Five foam blocks roof the midbody of an underwater vehicle, and along each side something must hold them down on the top edge of a 10 mm titanium side plate, whose faces lie 210 and 220 mm from the centreline. It runs from 1,100 to 2,360 mm aft of the nose and takes one M10 bolt per block from above, 238 mm from the centreline at 1,222, 1,450, 1,805, 1,978 and 2,234 mm; each block lifts with at most about 350 N in water, and the tail deck pushes on the inner 4 mm of the aft end with up to 3.4 kN. Vessels are lowered between the side plates, so nothing may reach inside 210 mm; four are needed a year, for bare use in sea water.

A flat strip does this job. It is laser-cut from 10 mm titanium grade 2, so that it welds to the side plate and needs no coating.

It is 1,260 mm long and 44 mm wide, from 210 to 254 mm off the centreline. The inner edge is flush with the side plate, which leaves the opening for the vessels clear. The outer edge leaves 16 mm of metal beyond the bolts' axis.

The bolts stand 18 mm outside the plate, but the foam bears on the rail round them, so tightening them doesn't bend it. The lift is only about 175 N a bolt. The tail's push gives 3,400 / 40 = 85 MPa where it enters, and 8 MPa in the full section. Five holes are tapped M10 straight through. The strip has no handed feature, so turned over it fits the other side.

CAD program (CadQuery, mm):

```python
"""Rail. The starboard rail; the port one is the same piece."""

import cadquery as cq

STEP_JOINT = 1100
AFT_JOINT = 2360
BROW = 756
SHEER = 830
SHOULDER = 975
PLATE = 10
FRAME_Y = 220  # outer face of the side plates
INNER_Y = FRAME_Y - PLATE
RAIL_Y = 254
SHORT, MEDIUM, LONG = 60, 110, 160
BACK_BOLTS = [(268, 120, BROW, LONG), (575, 112, BROW, LONG), (905, 152, SHOULDER, LONG), (1222, 238, SHEER, LONG), (1450, 238, SHEER, LONG),
              (1805, 238, SHEER, LONG), (1978, 238, SHEER, LONG), (2234, 238, SHEER, MEDIUM), (2545, 198, SHEER, SHORT)]


rail = (
    cq.Workplane("XY", origin=(STEP_JOINT, INNER_Y, SHEER))
    .box(AFT_JOINT - STEP_JOINT, RAIL_Y - INNER_Y, PLATE, centered=False)
    .copyWorkplane(cq.Workplane("XY", origin=(0, 0, SHEER + PLATE)))
    .pushPoints([(x, y) for x, y, *_ in BACK_BOLTS if STEP_JOINT < x < AFT_JOINT])
    .hole(10)
)

result = rail
```
